- A fixed point for a screw on a cabinet's front frame, used three times per machine: one pins a door shut, two hold the pivots of door stays. 900 a year.
- Datum: the lug's edge at the frame, which is 1.5 mm stainless 304. For the door screw, this edge stands on the frame's face. For the stays, the lug lies flat under a lip of the frame, which overlaps it by 4.5 mm from this edge.
- Screw axis 11 mm from that edge, square to the lug's face. The screw is a shoulder screw, shoulder 6 mm, thread M5 × 5 long with a locking patch.
- Behind the shut door there is 21.5 mm of room, measured from the frame.
- Worst load: 340 N from a stay, parallel to the lug's face and 3 mm off it.
- Indoors, wiped with solvent.

One shape serves all three places, since each needs the same thread at the same distance from the edge. I make it from 5 mm 304: it welds to the frame without a change of metal, and the whole M5 × 5 thread finds a grip in it. A weld nut on thin sheet would need a bracket as well.

The tab is 30 mm long at the frame and 18 mm deep, so behind the door it ends 3.5 mm inside the room. Its two free corners are rounded to 4 mm. If the whole 340 N bends the tab across its thickness, the arm to mid-thickness is 3 + 2.5 = 5.5 mm, and 340 × 5.5/(30 × 5²/6) = 15 MPa, which is little for 304.

The outline is laser cut. The hole is drilled and tapped right through in a jig, then the lug is tumbled, and passivated once it is welded.

CAD program (OpenSCAD, mm):

```openscad
// Door lug. The origin is on the screw's axis; the edge at the frame is at y = 11.

$fn = 96;

FRONT = 23;
LUG = [30, 18, 5];
LUG_AT = [12, 132];
LUG_HOLE = 5; // M5, tapped right through
LUG_R = 4;
eps = 0.01;

module lug_profile() {
    hull() {
        for (x = [LUG_R - LUG[0] / 2, LUG[0] / 2 - LUG_R])
            translate([x, LUG_R])
                circle(r = LUG_R);
        translate([-LUG[0] / 2, LUG_R])
            square([LUG[0], LUG[1] - LUG_R]);
    }
}

difference() {
    translate([0, FRONT - LUG_AT[0] - LUG[1], 0])
        linear_extrude(height = LUG[2])
            lug_profile();
    translate([0, 0, -eps])
        cylinder(d = LUG_HOLE, h = LUG[2] + 2 * eps);
}
```
